Between a lever's cam and the aluminium top of a fuel cap we want a piece that wears in their place. Take the stem's axis and the cap's top face as datum, with the handle pointing forward.

The cam is round, of radius 5.5, in two halves that bear from 6.8 to 13.2 either side of the middle. Its centre is 7.0 above the top and 0.65 behind the axis when shut. As the lever rises, the centre moves 3.7 forward at the same height. Fully raised, the lever's heel comes down to 2.5 above the top, just behind the cam's centre. The stem, 11.92 across, stands between the halves and stays put.

Walls limit the room: 13.9 to each side, 6.3 behind and 12.0 in front, with 0.5 fillets at their feet. The cam presses with 1,030 N, at worst 1,400 N, while it turns. Expect road spray and −40 to 70 °C. Quantity: 30,000 a year.

The cam both turns and travels, so the piece holds it in a round saddle and slides along with it. Acetal runs on metal without care and doesn't rust. It is injection moulded, parted at its flat sole.

It is 2.4 mm thick, with 1.5 mm left under the cam. The saddle is then 6.0 mm long, and each half of the cam bears on 6.5 mm of its width. At 1,030 N that is 1,030 / (2 × 6.5 × 6.0) = 13 MPa, and 18 MPa at worst.

A slot 12.4 wide runs out through the back edge, so the piece can move 3.7 mm forward past the stem. Its outline, 26.6 × 12.9, stays inside the walls' fillets at both ends of that travel.

The part in OpenSCAD (millimetres):

```openscad
/*
Wear plate. The cam turns in its saddle, and draws it along the cap's top, astride the stem

z is measured downward from the lever's outer face, so the cap's top lies at TOP_Z; x points forward from the stem's axis.
*/

$fn = 96;

TOP_Z = 14.8;
CAM_X = -0.65;
CAM_Z = 7.8;
CAM_R = 5.5;
WEAR_X0 = -5.2;
WEAR_X1 = 7.7;
WEAR_W = 26.6;
WEAR_T = 2.4;
WEAR_SLOT = 12.4;
WEAR_FILLET = 0.8;
WEAR_TAPER = 1;

function arc(x, y, r, a0, a1) =
    let (n = ceil($fn * abs(a1 - a0) / 360))
    [for (i = [0 : n]) let (a = a0 + (a1 - a0) * i / n) [x + r * cos(a), y + r * sin(a)]];

// outline of the plate, counterclockwise, drawn in by inset
function plan(inset = 0) =
    let (
        r = WEAR_FILLET - inset,
        x0 = WEAR_X0 + WEAR_FILLET,
        x1 = WEAR_X1 - WEAR_FILLET,
        y_out = WEAR_W / 2 - WEAR_FILLET,
        y_in = WEAR_SLOT / 2 + WEAR_FILLET
    )
    concat(
        arc(x0, -y_out, r, 180, 270),
        arc(x1, -y_out, r, 270, 360),
        arc(x1, y_out, r, 0, 90),
        arc(x0, y_out, r, 90, 180),
        arc(x0, y_in, r, 180, 270),
        arc(0, 0, WEAR_SLOT / 2 + inset, 90, -90),
        arc(x0, -y_in, r, 90, 180)
    );

module plate() {
    bottom = plan(WEAR_T * tan(WEAR_TAPER));
    top = plan();
    n = len(top);

    polyhedron(
        points = concat(
            [for (p = bottom) [p[0], p[1], TOP_Z - WEAR_T]],
            [for (p = top) [p[0], p[1], TOP_Z]]
        ),
        faces = concat(
            [[for (i = [0 : n - 1]) i]],
            [[for (i = [0 : n - 1]) 2 * n - 1 - i]],
            [for (i = [0 : n - 1]) [i, n + i, n + (i + 1) % n]],
            [for (i = [0 : n - 1]) [i, n + (i + 1) % n, (i + 1) % n]]
        ),
        convexity = 4
    );
}

module cam() {
    translate([CAM_X, 0, CAM_Z])
        rotate([90, 0, 0])
            cylinder(r = CAM_R, h = 2 * WEAR_W, center = true);
}

difference() {
    plate();
    cam();
}
```
